- Stiffens the head of a stacker's middle mast frame, where a chain sheave overhangs from a plate. One per side, 120 a year.
- Sheave plate: 38.1 mm thick. Its rear face is the datum for x.
- Sheave: pulls down with 49 kN at x 46, with the full load.
- Mast rail: front face at x 111, from 308.5 to 372 mm off the centre plane.
- Head plate: lies level on the sheave plate and ends against the rail's front face. The rail runs on to 32 mm above its underside.
- Beside it, the chain reaches out to 304 mm from the centre plane, and a lift rod begins at 326.6.
- Free downward for 400 mm below the head plate.
- Indoors; the load comes with every lift.

The sheave overhangs its plate and tries to bend it. Measured to the plate's middle, the moment is 49 kN × 65 mm = 3.2 kN m, and this rib leads it back to the mast rail.

Only 22.6 mm are free between chain and rod. A 12.7 mm plate at 310 to 322.7 mm from the centre plane leaves 6 mm to the chain and 3.9 to the rod, and still meets the rail's flange with its full thickness.

Height costs nothing here, so it gives the strength. At 190 mm the section modulus is 76,400 mm³, and the stress 42 MPa if the rib takes the moment alone.

The rest is a rectangle, 111 mm long, laser-cut from S355. It is welded to sheave plate, head plate and rail, which closes the head into a box.

The part in build123d (millimetres):

```python
"""Head rib. Boxes the head: it takes the overhung sheaves' moment from the sheave plate to the rail.

Drawn with y up and its thickness along z. The sheave plate's rear face is at x = 619.05, the head plate's underside at y = 2438.
"""

from build123d import *

T13 = 12.7
T19 = 19.05
T38 = 38.1
BULKHEAD_X = 600
BULKHEAD_REAR = BULKHEAD_X + T19
RAIL_X = 730
HEAD_X = BULKHEAD_REAR - T38
HEAD_Z = 2438
RIB_HIGH = 190


def shape_of(points):
    """A face from corners; a third number rounds that corner."""
    face = Face(Wire.make_polygon([(p[0], p[1], 0) for p in points]))
    for p in points:
        if len(p) > 2 and p[2]:
            face = face.fillet_2d(p[2], [face.vertices().sort_by_distance((p[0], p[1], 0))[0]])
    return face


def outline(*points, mode=Mode.ADD):
    add(shape_of(points), mode=mode)


def panel(x0, x1, y0, y1, r=0, mode=Mode.ADD):
    outline((x0, y0, r), (x1, y0, r), (x1, y1, r), (x0, y1, r), mode=mode)


with BuildPart() as plate:
    with BuildSketch():
        panel(HEAD_X + T38, RAIL_X, HEAD_Z - RIB_HIGH, HEAD_Z)
    extrude(amount=T13)

result = plate.part
```
